Seven equal belt drives move a slide-handling machine. This part joins motor, bearing block and home sensor in each, so we need 1,400 a year.

Datum: the driven shaft's axis; z = 0 at the top of the bearing block, x towards the motor.

- The block's underside is at z = −35, 28 × 44, with M4 threads at y = ±16.5. An 8 mm shaft passes.
- A NEMA 17 motor, 42.3 square, has its face at z = −35 too, with its shaft down, 36.75 from the axis. Pilot 22, M3 threads on a 31 square, 4.5 deep; M3 × 6 screws. It must shift ±0.75 along x to tighten the belt.
- Pulley and flag, both 42 across, turn below; the flag is at z = −57.
- The slotted light barrier reaches in from −x. Its body is 6 wide and 12 high, centred on the flag, with M3 screws at y = ±9.5.

The belt pulls with 26 N at stall.

Block and motor share one plane, so a flat sheet under both ties them together, and a tab bent down at the far end holds the barrier. At 1,400 a year, laser cutting and one bend in DC01 steel do it without a tool; zinc plating protects it.

The sheet is 2 mm thick. An M3 × 6 screw then reaches 4 mm into the motor's 4.5 mm threads and doesn't bottom. Pilot hole and the motor's screw holes are slots with 1.5 mm of travel, which gives the ±0.75 for the belt. The 22.3 mm pilot slot keeps the motor in line while it slides.

The tab's inner face lies at x = −23, 2 mm clear of flag and pulley. A notch 7 wide, open at the bottom, lets the barrier's 6 mm body through to the flag. Beside it, two 4.2 mm holes on the flag's level take pressed-in M3 nuts, since 2 mm of sheet holds too little thread.

CAD program (CadQuery, mm):

```python
"""Motor plate."""

import cadquery as cq

BLOCK_SIZE, BLOCK_SCREW_Y = (28, 44, 35), 16.5
BEARING_LIP_D = 18
MOTOR_PLATE_T = 2
TAB_X = -23
BARRIER_HOLES = 19
MOTOR_SIDE = 42.3
MOTOR_HOLES = 31
MOTOR_PILOT = 22
CENTRES = 36.75
PULLEY_END = -56.5
FLAG_T = 1
CLEARANCE = {2: 2.4, 3: 3.4, 4: 4.5, 5: 5.5}
CLINCH = {3: (4.2, 6.3, 1.5), 4: (5.4, 7.9, 2)}  # hole, head and height of a clinch nut


def about(middle, width):
    return middle - width / 2, middle + width / 2


FLAG_Z = PULLEY_END - FLAG_T / 2


def make_motor_plate():
    face_z, radius = -BLOCK_SIZE[2] - MOTOR_PLATE_T, MOTOR_PLATE_T
    start, end, width = TAB_X + radius, CENTRES + MOTOR_SIDE / 2 + 1, BARRIER_HOLES + 11
    bend_z = face_z - radius

    plate = (
        cq.Workplane("XY", origin=(0, 0, face_z))
        .moveTo((start + end) / 2, 0)
        .rect(end - start, BLOCK_SIZE[1])
        .extrude(MOTOR_PLATE_T)
        .edges("|Z and >X")
        .fillet(3)
    )
    openings = (
        cq.Workplane("XY", origin=(0, 0, face_z))
        .circle(BEARING_LIP_D / 2)
        .rarray(1, 2 * BLOCK_SCREW_Y, 1, 2)
        .circle(CLEARANCE[4] / 2)
        .center(CENTRES, 0)  # the motor slides to tighten the belt
        .slot2D(1.5 + MOTOR_PILOT + 0.3, MOTOR_PILOT + 0.3)
        .rarray(MOTOR_HOLES, MOTOR_HOLES, 2, 2)
        .slot2D(1.5 + CLEARANCE[3], CLEARANCE[3])
        .extrude(MOTOR_PLATE_T)
    )

    bend = (
        cq.Workplane("YZ", origin=(start, 0, bend_z))
        .moveTo(0, radius + MOTOR_PLATE_T / 2)
        .rect(width, MOTOR_PLATE_T)
        .revolve(90, (0, 0, 0), (-1, 0, 0))
    )

    (left, right), root, tip = about(width / 2, 7), bend_z - FLAG_Z - 6.5, bend_z - FLAG_Z + 5
    fork = [(0, 0), (width, 0), (width, tip), (right, tip), (right, root), (left, root), (left, tip), (0, tip)]
    tab = (
        cq.Workplane(cq.Plane(origin=(TAB_X, -width / 2, bend_z), xDir=(0, 1, 0), normal=(-1, 0, 0)))
        .polyline(fork)
        .close()
        .extrude(MOTOR_PLATE_T)
    )
    tab = tab.edges("|X").edges("<Z").edges("not (<Y or >Y)").fillet(1)
    tab = tab.edges("|X").edges("<Z").edges("<Y or >Y").fillet(2)
    clinch_holes = (
        cq.Workplane("YZ", origin=(TAB_X, 0, FLAG_Z))
        .pushPoints([(y, 0) for y in about(0, BARRIER_HOLES)])
        .circle(CLINCH[3][0] / 2)
        .extrude(-MOTOR_PLATE_T)
    )

    return plate.cut(openings).union(bend).union(tab.cut(clinch_holes))


result = make_motor_plate()
```
